Two circuit boards are clamped one above the other at their corners, and this part keeps them apart there.

Requirements, measured along the screw's axis from the lower board's top face:
- The upper board's underside lies at 20 mm.
- An M3 screw passes right through. The lower board's hole is 3.2 mm.
- A round spigot, 5.0 mm in diameter with a 3.4 mm bore, comes down through the upper board and ends at 17 mm. The part must hold on to it by friction, so that it stays on the upper board while that is handled.
- The screw clamps with about 200 N, and a plug can add 60 N.
- The nearest neighbour, a screw head, is 6.6 mm from the axis.
- It must insulate, in air at 0 to 50 °C.
- 8,000 a year. Assemblers should not have to look which end is up.

An insulating tube with a friction fit, 8,000 times a year, suits injection moulding in PA6, which is tough enough to stretch over the spigot.

Each end has a counterbore of 4.9 mm, 0.1 mm under the spigot, with a 0.3 mm lead-in. It is 3.5 mm deep, so the 3 mm spigot cannot bottom and hold the board off its seat. Both ends are the same, so the part fits either way up.

The mould parts at mid-height. The outside falls from 10 mm there to 9.8 mm at the ends, and the 3.4 mm bore widens outward, so both halves draw. Only the short counterbores stay parallel, for grip. Draft in one direction only would have made the ends differ.

The end face left round the counterbore is about 51 mm². Under 260 N it carries 5 MPa, low enough to limit creep.

CAD program (OpenSCAD, mm):

```openscad
// Spacer. Drafted both ways from the parting at its middle; either end takes the spigot.
// z = 0 is at the parting, 10 mm above the lower board's top face.

$fn = 96;

board_gap = 20;
spacer_d = 10;
spacer_bore = 3.4;
draft = 0.5;
spigot_d = 5;
spigot_in = 3;
spigot_tight = 0.1;

half = board_gap / 2;
seat = (spigot_d - spigot_tight) / 2;
deep = spigot_in + 0.5;
lean = half * sin(draft + 0.1);

module half_profile() {
    polygon([
        [spacer_bore / 2, 0],
        [spacer_d / 2, 0],
        [spacer_d / 2 - lean, half],
        [seat + 0.3, half],
        [seat, half - 0.3],
        [seat, half - deep],
        [spacer_bore / 2 + lean, half - deep]
    ]);
}

module spacer() {
    rotate_extrude()
        union() {
            half_profile();
            mirror([0, 1, 0]) half_profile();
        }
}

spacer();
```
